In a water-driven toy claw this piece carries one piston's push to two push rods, sliding forward up to 27 mm on two fixed 5 mm pins, 58 mm apart, that stand on 9 mm shoulders and are capped by 9 mm posts. From the front pin and the piece's underside, the push rods (3 thick, 4.2 mm eyes) hang below at 6.9 ahead, 7 to each side; the piston rod lies 8.6 up, its neck (3 mm round, 2.2 across flats, 2.4 long) 97.2 behind, between guides 9.4 apart. A gate 21.6 wide stands 11.5 to 14.5 behind, its foot 7.6 up when lowered and 15.6 when raised: lowered it must bar the slide within about 1 mm against 66 N, and it must not drop once the slide is under way. We need 60,000 a year.

It slides on plastic pins in a toy that gets wet, so it is moulded in acetal, which needs no grease.

The body is a 3 mm plate with two 5.2 mm slots, each 27 mm longer than its pin needs. Ribs along both edges stiffen it; they start 5.8 mm from the centre and so pass beside the 9 mm posts.

From 15.5 mm behind the front pin, the ribs rise to 12.6 mm over a 27 mm length. They meet the lowered gate after 1 mm with 5 mm of overlap. Under the raised gate they pass with 3 mm to spare and keep it from dropping.

The rod's neck drops into a slotted plate. The neck limits this plate to 2.2 mm, and alone it would see 66 × 5.6 / 6.8 = 54 MPa, too near acetal's yield. Gussets that stand 5.5 mm long on the body brace it in front, where the push goes.

Two 4 mm pins underneath carry the push rods.

The model, in CadQuery:

```python
"""Slider. Carries the claw piston's push to both push rods.

Drawn at rest: forward is -x, z = 0 is its underside, and the front pin stands at x = 20, y = 0.
"""

import math
import cadquery as cq

DRAFT = 1
PLAY = 0.2
LEAD_IN = 0.6
GRIP_STROKE, LOST_STROKE = 15, 3  # two pistons of 15 stroke and the same bore feed this one; play, swelling tubes and a second fed piston take 3 of the 30
STROKE = 2 * GRIP_STROKE - LOST_STROKE
SEAM_Z, DECK_Z = 119, 134
PIVOT_X, PIVOT_Y, JAW_Z = -66, 25, 105  # post of the right jaw's front link
LINK_STEP = (26, 7)
CRANK_X, CRANK_Y = PIVOT_X + LINK_STEP[0], PIVOT_Y + LINK_STEP[1]
CRANK_R, CRANK_ANGLE, PUSH_ROD, SLIDER_PIN_Y = 13, -2, 47, 7
CRANK_PIN = (CRANK_R * math.cos(math.radians(CRANK_ANGLE)), CRANK_R * math.sin(math.radians(CRANK_ANGLE)))
PUSH_ROD_ANGLE = math.degrees(math.asin((CRANK_Y + CRANK_PIN[1] - SLIDER_PIN_Y) / PUSH_ROD))
SLIDER_PIN_X = CRANK_X + CRANK_PIN[0] + PUSH_ROD * math.cos(math.radians(PUSH_ROD_ANGLE))
MAGAZINE_X = 11.5
CLAW_X = 124
ROD_D = 4.4
NECK_D = 3
NECK_FLATS = 2.2
SLAVE_NECK = 6.8
FORK = 2
GUIDE_XS, GUIDE_D = (20, 78), 5
LINK = 4
PIN_D = 4
SLIDER = 3
SLIDER_HALF = 8
FORK_WIDTH = 8.4
PUSH_ROD_Z = JAW_Z + LINK / 2 + PLAY
SLIDER_Z = PUSH_ROD_Z + SLIDER + PLAY
GATE_XS = (20, 23)
GATE_DROP = 16
GATE_GAP = 1
GATE_LAP = 5
GATE_STOP = MAGAZINE_X + GATE_XS[1] + GATE_GAP  # the slider's shoulders stand here at rest


def block(x0, x1, y0, y1, z0, z1, draft=DRAFT):
    """A box, true at z0, with its sides leaning in by draft."""
    return (
        cq.Workplane("XY", origin=((x0 + x1) / 2, (y0 + y1) / 2, z0))
        .rect(x1 - x0, y1 - y0)
        .extrude(z1 - z0, taper=draft)
    )


def peg(at, d, length):
    """A locating peg with a lead-in, pointing down from z = 0."""
    profile = [(0, 0), (d / 2, 0), (d / 2, LEAD_IN - length), (d / 2 - LEAD_IN / 2, -length), (0, -length)]
    return cq.Workplane("XZ", origin=(*at, 0)).polyline(profile).close().revolve(360, (0, 0), (0, 1))


def fork(body, x, height, front, back=0.0):
    """An upright plate whose slot takes the neck of a piston rod; gussets so long brace it in front and behind."""
    half = FORK / 2
    plate = block(x - half - 0.1, x + half + 0.1, -FORK_WIDTH / 2, FORK_WIDTH / 2, 1, height + 2.5, 0.5)
    gusset = (
        cq.Workplane("XZ")
        .polyline([(x - half - front - 0.4, 1), (x + half - 0.3 + back, 1), (x + half - 0.3, height), (x - half - 0.6, height)])
        .close()
        .extrude(FORK_WIDTH, both=True)
        .intersect(block(x - 20, x + 20, ROD_D / 2 + 0.2, FORK_WIDTH / 2, 1, height, 0.5))
    )
    top, bottom = height + 3, height - NECK_D / 2 - 0.1
    wide = NECK_FLATS / 2 + 0.1
    narrow = wide - (top - bottom) * math.tan(math.radians(0.5))
    neck = (
        cq.Workplane("YZ", origin=(x, 0, 0))
        .polyline([(-narrow, bottom), (narrow, bottom), (wide, top), (-wide, top)])
        .close()
        .extrude(2, both=True)
    )
    return body.union(plate).union(gusset).union(gusset.mirror("XZ")).cut(neck)


fork_x, pins = CLAW_X - SLAVE_NECK, [(SLIDER_PIN_X, SLIDER_PIN_Y), (SLIDER_PIN_X, -SLIDER_PIN_Y)]

# wide head, its slanted flanks running on into the narrower tail
head = (
    cq.Sketch()
    .polygon([
        (SLIDER_PIN_X - 4, -11),
        (SLIDER_PIN_X + 6, -11),
        (SLIDER_PIN_X + 18, -5),
        (SLIDER_PIN_X + 18, 5),
        (SLIDER_PIN_X + 6, 11),
        (SLIDER_PIN_X - 4, 11),
        (SLIDER_PIN_X - 4, -11),
    ])
    .vertices(">Y or <Y")
    .fillet(3)
)
slider = (
    cq.Workplane("XY")
    .placeSketch(head)
    .extrude(SLIDER, taper=DRAFT)
    .union(block(SLIDER_PIN_X + 8, fork_x + 1.4, -SLIDER_HALF, SLIDER_HALF, 0, SLIDER))
)

guides = (
    cq.Workplane("XY")
    .pushPoints([(x + STROKE / 2, 0) for x in GUIDE_XS])
    .slot2D(STROKE + GUIDE_D + PLAY, GUIDE_D + PLAY)
    .extrude(SLIDER)
)
slider = slider.cut(guides)

rail = block(SLIDER_PIN_X + 4, fork_x - PLAY, 5.8, 7.6, SLIDER - 0.5, SLIDER + 4)
# these shoulders butt on the gate while it is down, and keep it up while the claw is at work
shoulder = block(GATE_STOP, GATE_STOP + STROKE, 5.8, 7.6, SLIDER - 0.5, DECK_Z - GATE_DROP + GATE_LAP - SLIDER_Z)
rail = rail.union(shoulder)
slider = slider.union(rail).union(rail.mirror("XZ"))

for at in pins:
    slider = slider.union(peg(at, PIN_D, SLIDER + PLAY))
for at in pins:
    depth = SLIDER + 1
    hole = cq.Solid.makeCone(
        0.9, 0.9 - depth * math.tan(math.radians(0.5)), depth, cq.Vector(*at, SLIDER), cq.Vector(0, 0, -1)
    )
    slider = slider.cut(cq.Workplane(obj=hole))

slider = fork(slider, fork_x, SEAM_Z - SLIDER_Z, 7)

result = slider
```
